Please design the flange for a chamber's upward-facing window port. All depths are measured down from its sealing face.

The window's own flange is flat, 60 mm across, with four M4 through holes on a 52.5 mm circle. It comes with a loose 36 x 2 mm O-ring but has no groove. Below, a vertical tube of 40 mm outside and 36 mm inside ends squarely at 7 mm. It is welded to your piece from inside the bore, and the heat will distort the face slightly. A horizontal pipe lies 64 mm down, so there is room for screws.

The view needs 25 mm clear. Someone may knock the port sideways with 400 N. Inside is vacuum at 1e-8 mbar, with bakes at 150 °C. Annual need: 30.

The window brings a ring but no groove, so the groove goes here. Since the face looks up, a plain one holds the ring: 37 mm inside, 42.4 mm outside and 1.5 mm deep. The 2 mm cord is squeezed by a quarter and fills under 80 % of the space. The 36 mm ring sits snugly round the inner wall, where outside air pushes it anyway.

The flange is 60 × 9 mm, turned from 304L bar, with four 4.5 mm holes drilled on the mill. Face and groove are turned after welding, which removes the distortion.

At the back a socket 40.4 mm wide and 2 mm deep sets the tube's height. Above it a short cone narrows from the tube's 36 mm bore to 34 mm. It gives the torch access to the joint, and the view stays well clear.

The part in OpenSCAD (millimetres):

```openscad
// Top flange. z = 0 is its back; the sealing face looks up at z = TOP_T.

$fn = 96;

EDGE = 0.4;  // chamfer on the rims, and lead-in of the weld socket
BREAK = 0.25;  // chamfer on the bolt holes, at the sealing face
PLAY = 0.4;  // on the diameter of the weld socket: takes tube 0.5% over size (ISO 1127 D4)
UPRIGHT_D = 40;
UPRIGHT_WALL = 2;
THROAT = 4;  // a cone of 1 in 4 opens the flange to its tube's bore, for the torch
TOP_D = 60;
TOP_T = 9;
TOP_BORE = 34;
TOP_CIRCLE = 52.5;
TOP_HOLES = 4;
PORT_HOLE_D = 4.5;
TOP_GROOVE_D = 37;  // 24% squeeze, 76% fill
TOP_GROOVE_W = 2.7;
TOP_GROOVE_DEPTH = 1.5;
TOP_SOCKET = 2;
eps = 0.01;

// Half section: the rims, the bore, and at the back the tube's socket, its lead-in, and the throat beyond it.
module section() {
    r = (UPRIGHT_D + PLAY) / 2;
    inner = UPRIGHT_D / 2 - UPRIGHT_WALL;
    bore = TOP_BORE / 2;
    rim = TOP_D / 2;

    difference() {
        polygon([
            [r + EDGE, 0],
            [rim - EDGE, 0],
            [rim, EDGE],
            [rim, TOP_T - EDGE],
            [rim - EDGE, TOP_T],
            [bore, TOP_T],
            [bore, TOP_SOCKET + THROAT * (inner - bore)],
            [inner, TOP_SOCKET],
            [r, TOP_SOCKET],
            [r, EDGE]
        ]);
        translate([TOP_GROOVE_D / 2, TOP_T - TOP_GROOVE_DEPTH])
            square([TOP_GROOVE_W, TOP_GROOVE_DEPTH + eps]);
    }
}

module bolt_hole() {
    translate([0, 0, -eps])
        cylinder(d = PORT_HOLE_D, h = TOP_T + 2 * eps);
    translate([0, 0, TOP_T - BREAK])
        cylinder(r1 = PORT_HOLE_D / 2, r2 = PORT_HOLE_D / 2 + BREAK + eps, h = BREAK + eps);
}

difference() {
    rotate_extrude() section();
    for (i = [0 : TOP_HOLES - 1])
        rotate([0, 0, i * 360 / TOP_HOLES])
            translate([TOP_CIRCLE / 2, 0, 0])
                bolt_hole();
}
```
